The front and the rear of a cart's load deck are closed by the same crosswise rail, 600 a year in all. Between the side rails' inner faces there are 540 mm, and the side rails stop level with this rail's inner face; two lengthwise bearers, 30 mm wide and 60 mm high, butt against the rail's inner face 90 mm either side of its middle, each with two M8 threads in its end, 15 mm above and below mid-height. Corner brackets with M6 screws join it to the side rails and, at the front, hold a mast on its outer face; at the rear they hold an upright there and two posts under the rail. Each corner guard has two pegs, 6.6 mm thick at the root and 30 mm apart, to be glued into the rail's end. Half the 120 kg payload may lie over one side rail, which puts 300 N on the rail's end.

Brackets must fasten on the inner, outer and lower faces, so I use slotted 30 x 60 aluminium profile, standing 60 mm high to match the bearers. It is sawn to 540 mm, so it ends in line with the side rails' inner faces and leaves a 30 mm square at each corner for the guard.

The bearers' screws sit inside the slot: their heads bear under the slot's lips, and nothing stands proud of the outer face. Four 6.5 mm holes, at 180 and 360 mm along the rail in both rows, let a hex key through to turn them. As the holes are symmetrical, one rail serves front and rear.

The profile's 6.8 mm cores are left untapped at the ends, and take the guards' pegs with room for glue.

300 N acting 180 mm outside a bearer makes 54 N m. The key holes lie just there and bring the section modulus down from about 7,000 to 6,300 mm³; that is 9 MPa, so stiffness and joints matter here, not strength.

CAD program (build123d, mm):

```python
"""End rail, drawn along z from one end; its 60 mm height lies along x about mid-height, and its inner and outer faces look along y."""

import functools
from build123d import *

CELL = 30
SLOT_W, SLOT_LIP, SLOT_ROOM, SLOT_SIDE, SLOT_DEPTH = 8.2, 2.1, 16.5, 3.2, 9
CORE_D, CORNER_R, CORNER_HOLE_D, CORNER_HOLE_AT, PROFILE_WALL = 6.8, 2, 4.2, 11.6, 2
END_TAP, KEY_HOLE_D = 22, 6.5  # M8 in the core, and the hole through which its screw is turned
CLEAR = {3: 3.4, 4: 4.5, 5: 5.5, 6: 6.6, 8: 9}  # clearance holes, ISO 273 medium
DECK_L, DECK_W, DECK_TOP = 750, 600, 480
DECK_UNDER = DECK_TOP - 2 * CELL
BEARER_Y = 90
SIDE_RAIL_L, END_RAIL_L, SIDE_HOLE_AT = DECK_L - 2 * CELL, DECK_W - 2 * CELL, 39
POST_L, POST_Y = 440, 255
CROSSBAR_L = 2 * POST_Y + CELL
HEAD_RAIL_L = 195
TAIL_Z = 105
TAIL_RAIL_L = 380
REAR_POST_L = DECK_UNDER - TAIL_Z - CELL / 2
UPRIGHT_L = 440
TUBE_D = 30
TUBE_Z = 212
TUBE_X = 56
TUBE_UNDER = TUBE_Z - TUBE_D / 2
LUG_T = 5
MEMBER_X, MEMBER_L, ADAPTER_T = TUBE_X - TUBE_D / 2 - CELL / 2, 264, 5
ADAPTER_Z = TUBE_UNDER - LUG_T - ADAPTER_T
MEMBER_UNDER = ADAPTER_Z - CELL
DROP_L = 110
CHANNEL_X = -107
CHANNEL_W = 38
ARM_L = MEMBER_X - CELL / 2 - CHANNEL_X + CHANNEL_W / 2
ARM_TOP = 98
ARM_Z = ARM_TOP - CELL / 2


def rod(d, z0, z1, at=(0, 0)):
    return Solid.make_cylinder(d / 2, abs(z1 - z0), Plane((*at[:2], min(z0, z1))))


def cell_centres(cells):
    return [((k - (cells - 1) / 2) * CELL, 0) for k in range(cells)]


@functools.cache
def profile_section(cells):
    half, under, floor = CELL / 2, CELL / 2 - SLOT_LIP, CELL / 2 - SLOT_DEPTH
    foot = SLOT_ROOM / 2 - (under - SLOT_SIDE - floor)
    slot = [(foot, floor), (SLOT_ROOM / 2, under - SLOT_SIDE), (SLOT_ROOM / 2, under), (SLOT_W / 2, under), (SLOT_W / 2, half)]
    slot += [(-x, y) for x, y in slot[::-1]]
    neck = half - SLOT_ROOM / 2 - PROFILE_WALL
    room = [(SLOT_DEPTH, foot), (neck, foot + SLOT_DEPTH - neck), (neck, half - PROFILE_WALL)]
    room += [(-x, y) for x, y in room[::-1]]
    centres = cell_centres(cells)
    with BuildSketch() as section:
        RectangleRounded(cells * CELL, CELL, CORNER_R)
        for turn, places in ((0, centres), (180, centres), (90, centres[:1]), (270, centres[-1:])):
            with Locations(*places):
                Polygon(*slot, align=None, rotation=turn, mode=Mode.SUBTRACT)
        with Locations(*centres):
            Circle(CORE_D / 2, mode=Mode.SUBTRACT)
        with GridLocations(2 * (centres[-1][0] + CORNER_HOLE_AT), 2 * CORNER_HOLE_AT, 2, 2):
            Circle(CORNER_HOLE_D / 2, mode=Mode.SUBTRACT)
        for x, _ in centres[1:]:
            with Locations((x - half, 0)):
                Polygon(*room, *[(-u, -v) for u, v in room], align=None, mode=Mode.SUBTRACT)
    return section.sketch


PROFILES = {
    "Side rail": (2, SIDE_RAIL_L, (), (SIDE_HOLE_AT, SIDE_RAIL_L - SIDE_HOLE_AT)),
    "End rail": (2, END_RAIL_L, (), (END_RAIL_L / 2 - BEARER_Y, END_RAIL_L / 2 + BEARER_Y)),
    "Bearer": (2, SIDE_RAIL_L, (0, 1), ()),
    "Mast post": (1, POST_L, (), ()),
    "Crossbar": (1, CROSSBAR_L, (), ()),
    "Head rail": (2, HEAD_RAIL_L, (), ()),
    "Rear post": (1, REAR_POST_L, (), ()),
    "Tail rail": (1, TAIL_RAIL_L, (0, 1), ()),
    "Upright": (4, UPRIGHT_L, (), ()),
    "Cross member": (1, MEMBER_L, (), (MEMBER_L / 2,)),
    "Drop post": (1, DROP_L, (1,), (ARM_Z - MEMBER_UNDER + DROP_L,)),
    "Bumper arm": (1, ARM_L, (0,), ())}
CROSS_HOLE_D = {name: KEY_HOLE_D for name in PROFILES} | {"Drop post": CLEAR[8]}  # the bumper arm's screw passes right through the drop post
name = "End rail"

cells, length, tapped, key_holes = PROFILES[name]
with BuildPart() as bar:
    extrude(profile_section(cells), length)
    for centre in cell_centres(cells):
        for end in tapped:
            add(rod(8, end * length, abs(end * length - END_TAP), centre), mode=Mode.SUBTRACT)
        for z in key_holes:
            with Locations((*centre, z)):
                Cylinder(CROSS_HOLE_D[name] / 2, CELL, rotation=(90, 0, 0), mode=Mode.SUBTRACT)

result = bar.part
```
